One small clip does two jobs in a sandwich maker: four hold the tubular heaters on their pans and one holds the thermal fuse. That makes 1,000,000 a year.

Datum: the pan's surface under the tube's axis, mm.

- Heater: 6.5 diameter, touching the pan. The clip must press it down, since this contact earths the sheath.
- The heater grows sideways, away from the screw; the clip must let it.
- Fuse: soft sleeve, 7 diameter, in the same place.
- Screw: M3, 8 beside the tube's axis.
- Cooking plate above: leaves room up to 7.6 high and 11.7 along the tube.
- Sheath up to about 500 °C.

The heater's side is the hard one: 500 °C and a lasting squeeze. I use 304 stainless strip, 0.8 mm thick and 10 mm wide, from a progressive die.

A flat foot with a 3.4 mm hole lies on the pan. A leg rises beside the tube, and a saddle wraps 100 degrees over it, ending in a 2 mm tail. The far side stays open, so the tube can grow away from the leg.

The saddle is formed 0.3 mm lower than the tube, so tightening the screw bends it and presses the sheath on the pan. Formed to the exact size, it would leave the earth contact to chance. Most of the bend is permanent, though: to spring by the full 0.3 mm, the clip would need about 250 N and see 1,200 MPa beside the screw head, and soft 304 yields near 210 MPa. Only about 0.1 mm is left as spring, and the tube's growth and the weaker hot steel can use that up. The same 6.2 mm height squeezes the fuse's soft sleeve by 0.8 mm. How much squeeze remains after many heatings is to be tested, on bent samples before the die is made, since the earth contact hangs on it.

The model, in FreeCAD:

```python
"""Fuse clip. Holds the sleeved fuse, or a heater's side, along y on z = 0 against the pan; a heater can grow away from its leg"""

import math

import FreeCAD as App
import Part
from FreeCAD import Vector

TUBE_D = 6.5
M3_HOLE = 3.4
CLIP_R, CLIP_T, CLIP_W, CLIP_HOLE_X, CLIP_FOOT, CLIP_WRAP, CLIP_TAIL = TUBE_D / 2, 0.8, 10, 8, 11.5, 100, 2
CLIP_SQUEEZE = 0.3  # its saddle is formed so much lower than the tube, so that the screw presses the sheath on the earthed pan


def polar(x, z, radius, angle):
    a = math.radians(angle)
    return x + radius * math.cos(a), z + radius * math.sin(a)


def point(p):
    return Vector(p[0], -CLIP_W / 2, p[1])


def line(start, end):
    return Part.LineSegment(point(start), point(end)).toShape()


def arc(start, middle, end):
    return Part.Arc(point(start), point(middle), point(end)).toShape()


r = CLIP_R
tube = (0, r - CLIP_SQUEEZE)
bend = (r + 2 * CLIP_T, 2 * CLIP_T)
inner_end = polar(*tube, r, CLIP_WRAP)
outer_end = polar(*tube, r + CLIP_T, CLIP_WRAP)
inner_tail = polar(*inner_end, CLIP_TAIL, CLIP_WRAP + 90)
outer_tail = polar(*outer_end, CLIP_TAIL, CLIP_WRAP + 90)

profile = Part.Wire([
    line((CLIP_FOOT, 0), (bend[0], 0)),
    arc((bend[0], 0), polar(*bend, 2 * CLIP_T, 225), (r, bend[1])),
    line((r, bend[1]), (r, tube[1])),
    arc((r, tube[1]), polar(*tube, r, CLIP_WRAP / 2), inner_end),
    line(inner_end, inner_tail),
    line(inner_tail, outer_tail),
    line(outer_tail, outer_end),
    arc(outer_end, polar(*tube, r + CLIP_T, CLIP_WRAP / 2), (r + CLIP_T, tube[1])),
    line((r + CLIP_T, tube[1]), (r + CLIP_T, bend[1])),
    arc((r + CLIP_T, bend[1]), polar(*bend, CLIP_T, 225), (bend[0], CLIP_T)),
    line((bend[0], CLIP_T), (CLIP_FOOT, CLIP_T)),
    line((CLIP_FOOT, CLIP_T), (CLIP_FOOT, 0)),
])
clip = Part.Face(profile).extrude(Vector(0, CLIP_W, 0))

foot_corners = [
    e for e in clip.Edges
    if e.BoundBox.XMin > CLIP_FOOT - 0.01 and e.BoundBox.YLength < 0.01
]
clip = clip.makeFillet(1.5, foot_corners)

hole = Part.makeCylinder(M3_HOLE / 2, CLIP_T + 2, Vector(CLIP_HOLE_X, 0, -1))
result = clip.cut(hole)
Part.show(result)
```
